This part carries a standing user's feet on a patient lift. It lies under a glued plastic cover, 562 x 400 mm in plan with 75 mm front and 30 mm rear corners, whose wall is 4 to 5 mm.

Measured back from the cover's front edge, the steel below is flush on top:
- two 32 mm round rails, 141 mm either side of the middle, ending at 409 mm
- two 50 mm wide cross members, centred at 78 and 290 mm
- a 30 mm heel bar, centred at 501 mm
- 10 mm caster ears outside the rails, from 350 to 521 mm

An actuator lug with a foot of 42 x 10 mm, its length fore and aft, is welded upright on the middle of the first cross member and must pass through. A 120 kg user may put 1,177 N on one foot anywhere. The part is welded to the steel below. We build 1,000 a year.

The supports are close together, so a thin flat plate can span them: the longest gap along the middle is 171 mm, between the second cross member and the heel bar. I use 2.5 mm S355, laser-cut and without folds. My estimate is 220 MPa under one foot, to be tested; mild steel of 235 MPa would leave almost nothing in hand.

The outline follows the cover's, 9 mm inside it all round. That makes it 544 x 382 mm with corners of 66 and 21 mm, and leaves room for the cover's wall. At the sides it overhangs the rails' centre lines by 50 mm.

The only opening is 58 x 26 mm, round the actuator lug. It gives 8 mm on every side, so the lug's foot can be welded to the cross member. I cut no lightening windows, because a foot can land anywhere.

CAD program (OpenSCAD, mm):

```openscad
// Foot pan.
//
// X runs back, with the cover's front edge at x = 215; y = 0 is the middle, and z = 0 the underside, on the steel.
// lift_foot is the lug's eye, as [x, height above the floor].

$fn = 192;

lift_foot = [293, 137];
lug_t = 10;
box_w = 50;
box_r = 4;
lug_foot = box_w - 2 * box_r;
foot_front = 215;
foot_back = 777;
foot_y = 200;
foot_r = 75;
heel_r = 30;
pan_t = 2.5;
pan_inset = 9;
eps = 0.1;

module foot_plan(inset) {
    hull()
        for (side = [-1, 1]) {
            translate([foot_front + foot_r, side * (foot_y - foot_r)])
                circle(r = foot_r - inset);
            translate([foot_back - heel_r, side * (foot_y - heel_r)])
                circle(r = heel_r - inset);
        }
}

module rounded_rectangle(size, r) {
    offset(r = r)
        square([size[0] - 2 * r, size[1] - 2 * r], center = true);
}

difference() {
    linear_extrude(height = pan_t)
        foot_plan(pan_inset);
    translate([lift_foot[0], 0, -eps])
        linear_extrude(height = pan_t + 2 * eps)
            rounded_rectangle([lug_foot + 16, lug_t + 16], 6);
}
```
